Two joints of a robot arm are driven by belt from a servo motor that sits in a window of the casting. Please design the piece that holds the motor and lets the fitter tension the belt.

Datum: the motor's axis, x along the belt.
- Motor: 40 mm square flange, a pilot 30 mm across and 2.5 mm high, and four M4 threads, 8 mm deep, on a 46 mm circle at 45°.
- Casting: a flat floor with a window 44 mm wide across the belt and longer than the motor along it. The floor is 7 mm thick, with M4 threads right through it at (±12, ±26.5).
- The belt pulley starts 14 mm above the floor in one joint and 16 mm in the other, and screw heads must stay under it.
- The belt needs 3 mm of adjustment along x.

The belt pulls with about 100 N, and the motor weighs 0.8 kg. 400 a year.

A flat plate does the job, so it is laser cut from 4 mm 6061, with no bend and no milling. It measures 44 × 64 mm. Across the belt it rests on 10 mm of floor on either side of the window.

Four slots, 4.5 mm wide with 3 mm of travel, lie over the casting's threads. The fitter pulls the motor along the belt and tightens the screws; friction under four M4 heads holds 100 N with ease.

The motor hangs below. Its pilot enters a 30.4 mm hole and its screws pass through 4.5 mm holes. That is loose enough for a laser cut, and exact centring isn't needed, since the belt's length is set by the slots.

With 4 mm of plate, an M4 × 10 screw gets 6 mm of thread in motor or casting. Its head ends 8 mm above the floor, at least 6 mm below the pulley.

The model, in CadQuery:

```python
"""Small motor plate."""

import cadquery as cq

CLEARANCE = {2: 2.4, 2.5: 2.9, 3: 3.4, 4: 4.5, 5: 5.5, 6: 6.6}
J3_SERVO = {"pilot": 30, "circle": 46, "screw": 4}
SMALL_PLATE = {"length": 44, "width": 64, "thick": 4, "slots": (12, 26.5)}
SLOT_TRAVEL = 3

plate = (
    cq.Workplane("XY")
    .box(SMALL_PLATE["length"], SMALL_PLATE["width"], SMALL_PLATE["thick"], centered=(True, True, False))
    .edges("|Z")
    .fillet(6)
    .faces(">Z")
    .workplane(origin=(0, 0, 0))
    .hole(J3_SERVO["pilot"] + 0.4)
    .faces(">Z")
    .workplane(origin=(0, 0, 0))
    .polarArray(J3_SERVO["circle"] / 2, 45, 360, 4)
    .hole(CLEARANCE[J3_SERVO["screw"]])
    .faces(">Z")
    .workplane(origin=(0, 0, 0))
    .rarray(2 * SMALL_PLATE["slots"][0], 2 * SMALL_PLATE["slots"][1], 2, 2)
    .slot2D(SLOT_TRAVEL + CLEARANCE[4], CLEARANCE[4])
    .cutThruAll()
)

result = plate
```
